Two SFP modules sit belly to belly in a cage. This part fills the space between them, guides both bellies and latches both modules.

Datum: x from the cage's rear, z from the outside of its roof; millimetres.
- Port faces: z 9.2 and 15.8, from the connector's noses (x 23.8) to the cage's nose (x 63.3).
- Cage sides: 14.0 apart, 0.25 thick. Slits 2.62 x 0.42 with round ends, at x 35.5 and 50.2, spanning z 9.20–9.62 and 15.50–15.92. Notches 4.4 high at z 12.5, open forward from x 62.8.
- Module belly: 0 to 0.4 off its port face. Its triangular post is 2.65 wide, 2.6 long and 0.65 high, with its flat face at x 60.8. A wedge on the module pushes the latch away to free it.

Each latch holds 90 N forward, frees elastically with 1.5 to 7 N, and may be 5.1 wide at most. Fingers touch the front edge. Yearly: 300,000.

A flat U does all of it: two decks for the bellies and a face that closes the front. Half-hard stainless 304, 0.3 thick, gives the latches their spring. A progressive die cuts it at 45° in the strip, so no bend lies along the grain; tumbling then removes the burr.

Each latch is a tongue 5.0 wide and about 12 long with its lip. It leans 0.45 into the port, and its lip, 0.85 high, leads the 0.65 post in. Freeing the post takes 0.7 to 1.1 of travel. With the deck's give I estimate 2.7 N/mm, so at most 3 N and about 450 MPa at the root, to be tested.

The hole's straight edge is at x 60.95, 0.15 ahead of the post. The strips beside it carry 90 / (1.8 x 0.3) = 167 MPa.

Eight tabs go through the slits and fold over outside; two ears are staked in the notches. The decks have 2.0 vents.

The part in CadQuery (millimetres):

```python
"""Latch divider, drawn as it sits in the cage. Until then its tabs are straight, 1.06 long, and its ears are loose, 4.3 high."""

from math import copysign, cos, radians, sin
import cadquery as cq

T, R = 0.25, 0.3                        # sheet of the cage's sides, and the inner radius of the divider's face and lip bends
SQUARE = (90, R)
SLIT = 0.3
LENGTH, HEIGHT = 63.3, 25.0
PORT_W, PORT_H = 14.0, 8.95             # SFP cage port, SFF-8432
MIDDLE = HEIGHT / 2
NOSE_NOTCH_H, NOSE_NOTCH_D = 4.4, 0.2   # open so deep; an ear of the divider fills the rest
VENT_D = 2.0
VENT_X, VENT_STEP = 39.4, 4.0
FLOOR_VENTS = [(VENT_X + i * VENT_STEP, j * VENT_STEP) for i, j in ((0, 0), (1, 1), (1, -1), (-1, 1), (-1, -1))]
DECK_VENTS = FLOOR_VENTS + [(VENT_X - i * VENT_STEP, j * VENT_STEP) for i, j in ((2, 0), (3, 1), (3, -1))]
DECK_T, DECK_Z = 0.3, T + PORT_H        # its sheet, and the port face of the first deck, which the second mirrors
DECK_X, FACE_X = 24.3, LENGTH - NOSE_NOTCH_D
DECK_TAB_XS, DECK_TAB_W = (35.5, 50.2), 2.2
DECK_TAB = [(90, DECK_T), 0.35]         # drawn tight over the edge of its slit, and along the side
DECK_TAB_ZS = (DECK_Z + DECK_T / 2, HEIGHT - DECK_Z - DECK_T / 2)
TONGUE_X, TONGUE_W = 50.1, 5.0          # SFP latch tongue, 5.1 wide at most
TONGUE = [(2.4, 10.0), 10.8, (-54, R), 0.78]
TONGUE_WINDOW_W, TONGUE_WINDOW_H = 5.8, 1.9
LATCH_PLAY = 0.15
LATCH_X = LENGTH - 2.5 + LATCH_PLAY
LATCH_HOLE = [(-0.6, -1.6, 0.5), (0, -1.6, 0.25), (0, 1.6, 0.25), (-0.6, 1.6, 0.5), (-3.6, 0, 0.4)]


def bent(plane, section, width, t=DECK_T):
    """A strip that leaves the plane's origin along its x; positive bends turn it toward its y."""
    here, runs = (0, 0, 0), []
    for s in section:
        u, v, a = here
        if isinstance(s, tuple):
            r = copysign(s[1] + t / 2, s[0])
            turns = [a + radians(s[0] * part) for part in (0.5, 1)]
            stops = [(u + r * (sin(b) - sin(a)), v + r * (cos(a) - cos(b)), b) for b in turns]
        else:
            stops = [(u + s * cos(a), v + s * sin(a), a)]
        runs.append([here, *stops])
        here = stops[-1]

    def beside(stop, side):
        u, v, a = stop
        return u - side * sin(a), v + side * cos(a)

    def follow(outline, path, side):
        for run in path:
            points = [beside(stop, side) for stop in run[1:]]
            outline = outline.threePointArc(*points) if len(points) == 2 else outline.lineTo(*points[0])
        return outline

    outline = follow(cq.Workplane(plane).moveTo(0, -t / 2), runs, -t / 2)
    outline = outline.lineTo(*beside(here, t / 2))
    outline = follow(outline, [run[::-1] for run in reversed(runs)], t / 2)
    return outline.close().extrude(width / 2, both=True)


deck = [FACE_X - DECK_X - R - DECK_T, SQUARE, MIDDLE - DECK_Z - R - DECK_T]
divider = bent(cq.Plane((DECK_X, 0, DECK_TAB_ZS[0]), (1, 0, 0), (0, -1, 0)), deck, PORT_W)

port_face = cq.Workplane("XY", origin=(0, 0, DECK_Z))
window = (
    port_face.moveTo((TONGUE_X + LENGTH) / 2, 0)
    .rect(LENGTH - TONGUE_X, TONGUE_WINDOW_W)
    .extrude(TONGUE_WINDOW_H)
)
slit_w = (TONGUE_WINDOW_W - TONGUE_W) / 2
slits = (
    port_face.pushPoints([(TONGUE_X, side * (TONGUE_W + TONGUE_WINDOW_W) / 4) for side in (-1, 1)])
    .slot2D(SLIT + slit_w, slit_w)
    .extrude(TONGUE_WINDOW_H)
)
vents = port_face.pushPoints(DECK_VENTS).circle(VENT_D / 2).extrude(TONGUE_WINDOW_H)
divider = divider.cut(window).cut(slits).cut(vents)

# Latch tongue: it leans into the port, and its lip leads the module's post in
divider = divider.union(bent(cq.Plane((TONGUE_X, 0, DECK_TAB_ZS[0]), (1, 0, 0), (0, 1, 0)), TONGUE, TONGUE_W))
latch_hole = (
    cq.Workplane("XY", origin=(LATCH_X, 0, DECK_Z - 1))
    .polyline([(u, v) for u, v, _ in LATCH_HOLE])
    .close()
    .extrude(2)
)
for u, v, radius in LATCH_HOLE:
    corner = cq.selectors.NearestToPointSelector((LATCH_X + u, v, DECK_Z))
    latch_hole = latch_hole.edges(corner).fillet(radius)
divider = divider.cut(latch_hole)

divider = divider.mirror("XY", (0, 0, MIDDLE), union=True)

for side in (-1, 1):
    for x in DECK_TAB_XS:
        for z in DECK_TAB_ZS:
            plane = cq.Plane((x, side * PORT_W / 2, z), (0, side, 0), (side, 0, 0))
            divider = divider.union(bent(plane, DECK_TAB, DECK_TAB_W))
    ear = cq.Workplane("XY", origin=(FACE_X - DECK_T / 2, side * (PORT_W + T) / 2, MIDDLE)).box(DECK_T, T, NOSE_NOTCH_H)
    divider = divider.union(ear)

result = divider
```
